On each flank of a mobile robot a translucent ring glows to show its state, and a cover must close the ring's middle and hide the lamp board behind it. From the ring's front face the seat is a recess 190 mm across and 2 mm deep, with a ledge 5 mm wide round its edge. The board is 170 mm across, its front lies 6.4 mm below the face, and screw heads on it rise 2.2 mm at a radius of 55 mm. The light should leave through the ring alone. The disc stands almost upright about 200 mm above the floor, where shoes and bags knock it; 100 are needed a year.

The cover has to be opaque, smooth and stiff enough for knocks. Tough resin, printed, sanded and painted, gives a curved disc without tooling, and the paint blocks the light.

It is 189.4 mm across, which leaves 0.3 mm all round in the recess. A flat land round its edge rests on the ledge over a width of 4.7 mm and gives the adhesive its area. The edge ends 0.3 mm above the ring's face.

From there the disc rises to a shallow crown 6 mm proud. The dome is stiffer than a flat disc of the same thickness, and its inside stands well clear of the screw heads. The wall is 2 mm in the middle and grows to about 3 mm near the edge, where the load passes into the ledge.

The arc inside the dome has a radius of 570 mm and ends 0.6 mm short of the land's inner edge. An arc of 600 mm would run 1.5 mm past that edge and leave a fin about 0.002 mm thick, which would hang 0.2 mm below the land and meet the ledge's rim.

The part in CadQuery (millimetres):

```python
"""Disc cover."""

import math
import cadquery as cq

DISC_D = 216
DISC_RING = 13

r = DISC_D / 2 - DISC_RING - 0.3

# slopes of the inner and outer faces, and the tangent lengths of their arcs
inner = math.atan2(6, r / 2 - 6)
outer = math.atan2(5.7, r / 2)
inner_t = 570 * math.tan(inner / 2)
outer_t = 700 * math.tan(outer / 2)

result = (
    cq.Workplane("XZ")
    .moveTo(0, 4)
    .lineTo(r / 2 - inner_t, 4)
    .tangentArcPoint(
        (r / 2 + inner_t * math.cos(inner), 4 - inner_t * math.sin(inner)), relative=False
    )
    .lineTo(r - 6, -2)  # the inner arc ends just short of the land
    .lineTo(r, -2)
    .lineTo(r, 0.3)
    .lineTo(r / 2 + outer_t * math.cos(outer), 6 - outer_t * math.sin(outer))
    .tangentArcPoint((r / 2 - outer_t, 6), relative=False)
    .lineTo(0, 6)
    .close()
    .revolve(360, (0, 0, 0), (0, 1, 0))
)
```
